Link between a hip hinge and the thigh of a load-carrying leg. All sizes run from the hip axis and the hinge's mid-plane.

- Above: two 6 mm cheeks, 23.2 mm apart, with stems 34 mm wide that end 41 mm down. Each has M5 screw holes at ±9, 33 down.
- Stops: a fixed eye of 32 mm radius strikes fore and aft, 17 mm from centre. Rubber pads 12 x 22 x 2 mm soften it, but must not carry the full load.
- Below: a thigh block swings sideways on a 12 mm fore-and-aft pin, 74 down. It is 39.7 mm long over the flanges of its bushes, and its roof must be stopped 19 mm above the pin.
- Pin caps, 35 mm across, sit on faces 54 mm apart, with six M3 on a 28.5 circle.
- A strap plate bolts on 17.6 mm inboard: two M4 at ±9, 48 down.

Worst load: 143 N m about the hip and 830 N downward. 100 a year.

Two axes at right angles and two pairs of stops have to stay in line, so I mill the yoke from one piece of 7075-T6 and anodise it.

The top is a tongue 23.2 mm thick that fills the gap between the cheeks. They stand on a shoulder 41 mm down, so the screws need not carry the vertical load alone. Fore and aft, a 2 mm deep groove holds each pad. Above it a land lies 0.4 mm below the pad's face: once the pad is squeezed that far, metal meets metal. The eye reaches only 27.1 mm down, so the tongue goes up as far as the eye's hub allows: its top, 20 mm down, clears the hub, 19 mm in radius, by 1 mm. The pad then starts at 22, and the eye strikes 5.1 of its 12 mm. With tongue, lands and grooves 3 mm lower it would strike just 2.1 mm, which softens little.

Below, two 7 mm ears leave a 40 mm gap for the block. The moment loads them with 143 / 0.047 = 3.0 kN each, plus 0.4 kN of weight: 41 MPa on the pin's hole. The bridge above them is 8 mm thick and 35.2 mm wide. The load acts 6.5 mm outside the stem, which gives 60 MPa. The bridge's underside lies 19 mm above the pin and stops the block's roof. Both pin holes are reamed in line.

CAD program (build123d, mm):

```python
"""Hip yoke. Joins the hip cheeks and forks round the thigh block. Once a stop pad is squeezed, the eye bears on the land above it."""

import math
from collections import namedtuple
from build123d import *

X = Vector(1, 0, 0)
Y = Vector(0, 1, 0)
SIDE = Plane(origin=(0, 0, 0), x_dir=X, z_dir=-Y)  # sketches in (x, z)
BOTH = (-1, 1)
CUT = Mode.SUBTRACT
PITCH = {3: 0.5, 4: 0.7, 5: 0.8, 6: 1, 8: 1.25, 10: 1.5, 12: 1.75}
LEAD_IN = 0.5
HIP_DROP = 74
FORK_GAP = 23.2
CHEEK_T = 6
CHEEK_OUT = FORK_GAP / 2 + CHEEK_T
STEM, TONGUE_TOP, TONGUE_END = 17, 20, 41  # half width, and depths under the axis; the top clears the eye's hub by 1
STEM_SCREW = (9, 33)
PAD_T = 2
PAD_LAND, PAD_GROOVE, PAD_SQUEEZE = 2, 12.7, 0.4  # at both hip stops
EAR_IN, EAR_OUT, BRIDGE = 20, 27, (47, 55)
SMALL_CAP_CIRCLE = 28.5
SMALL_CAP_SCREWS = 6
PIN_D = 12
STRAP_PLATE_SCREW = (9, 48)
Bore = namedtuple("Bore", "at along d depth kind blind mouth", defaults=("drill", False, 0))  # kind: drill, tap, ream, bore or flat
Turn = namedtuple("Turn", "start end into out radius")


def turned(point, angle):
    a = math.radians(angle)
    return point[0] * math.cos(a) - point[1] * math.sin(a), point[0] * math.sin(a) + point[1] * math.cos(a)


def ring(circle, count, start=90):
    return [turned((circle / 2, 0), start + k * 360 / count) for k in range(count)]


def turns(points, radii):
    """The arcs that round the inner corners of a line."""
    points, out = [Vector(p) for p in points], []
    for a, b, c, r in zip(points, points[1:], points[2:], radii):
        u, v = (b - a).normalized(), (c - b).normalized()
        back = r * math.tan(math.radians(u.get_angle(v)) / 2)
        out.append(Turn(b - u * back, b + v * back, u, v, r))
    return out


def joined(start, bends, end):
    edges, here = [], Vector(start)
    for t in bends:
        if (t.start - here).length > 1e-6:
            edges.append(Edge.make_line(here, t.start))
        if t.radius:
            edges.append(Edge.make_tangent_arc(t.start, t.into, t.end))
        here = t.end
    return Wire(edges + ([Edge.make_line(here, end)] if (Vector(end) - here).length > 1e-6 else []))


def outline(corners):
    """A sketch through corners (u, v), or (u, v, radius) where they are rounded."""
    points = [c[:2] for c in corners]
    bends = turns([points[-1], *points, points[0]], [c[2] if len(c) > 2 else 0 for c in corners])
    return Face(joined(bends[-1].end, bends, bends[-1].end))


def pad(plane, sketch, start, end, mode=Mode.ADD):
    face = outline(sketch) if isinstance(sketch, list) else sketch
    extrude(plane.offset(start) * face, end - start, dir=plane.z_dir, mode=mode)


def spin(profile, plane=Plane.XY, mode=Mode.ADD):
    """Revolves corners (radius, z) about the plane's normal."""
    revolve(plane.location * (SIDE * outline(profile)), Axis(plane.origin, plane.z_dir), mode=mode)


def pilot_depth(hole):
    return hole.depth + 3 * PITCH[hole.d]


def drill(holes):
    for h in holes:
        r, sink = h.d / 2, max(h.mouth - h.d, 0) / 2
        profile = [(0, 0), *([(r + sink, 0)] if sink else []), (r, sink), (r, h.depth)]
        if h.kind == "tap" and h.blind:
            core = (h.d - PITCH[h.d]) / 2
            profile += [(core, h.depth), (core, pilot_depth(h)), (0, pilot_depth(h) + 0.6 * core)]
        else:
            profile += [(0, h.depth + 0.3 * h.d * (h.blind and h.kind == "drill"))]
        spin(profile, Plane(h.at, z_dir=h.along), CUT)


TONGUE_HOLES = [Bore((s * STEM_SCREW[0], FORK_GAP / 2, -STEM_SCREW[1]), -Y, 5, FORK_GAP, "tap") for s in BOTH]
HIP_YOKE_HOLES = (TONGUE_HOLES + [Bore((EAR_OUT, 0, -HIP_DROP), -X, PIN_D, 2 * EAR_OUT, "ream", mouth=PIN_D + 2 * LEAD_IN)]
                  + [Bore((s * EAR_OUT, y, z - HIP_DROP), X * -s, 3, EAR_OUT - EAR_IN, "tap") for s in BOTH for y, z in ring(SMALL_CAP_CIRCLE, SMALL_CAP_SCREWS)]
                  + [Bore((s * STRAP_PLATE_SCREW[0], CHEEK_OUT, -STRAP_PLATE_SCREW[1]), -Y, 4, 2 * CHEEK_OUT, "tap") for s in BOTH])

land, floor, top = STEM - PAD_SQUEEZE, STEM - PAD_T, -TONGUE_TOP - PAD_LAND
half = [(land, -TONGUE_TOP), (land, top), (floor, top), (floor, top - PAD_GROOVE), (STEM, top - PAD_GROOVE), (STEM, -BRIDGE[0]), (EAR_OUT, -BRIDGE[0]),
        (EAR_OUT, -HIP_DROP - CHEEK_OUT - 1), (EAR_IN, -HIP_DROP - CHEEK_OUT - 1), (EAR_IN, -BRIDGE[1])]
front = [(FORK_GAP / 2, 0, 0), (FORK_GAP / 2, -TONGUE_END, 0), (CHEEK_OUT, -TONGUE_END, 0), (CHEEK_OUT, -HIP_DROP - CHEEK_OUT, CHEEK_OUT)]
with BuildPart() as part:
    pad(SIDE, half + [(-x, z) for x, z in half[::-1]], -CHEEK_OUT - 1, CHEEK_OUT + 1)
    pad(Plane.YZ, front + [(-y, z, r) for y, z, r in front[::-1]], -EAR_OUT - 1, EAR_OUT + 1, Mode.INTERSECT)
    drill(HIP_YOKE_HOLES)

result = part.part
```
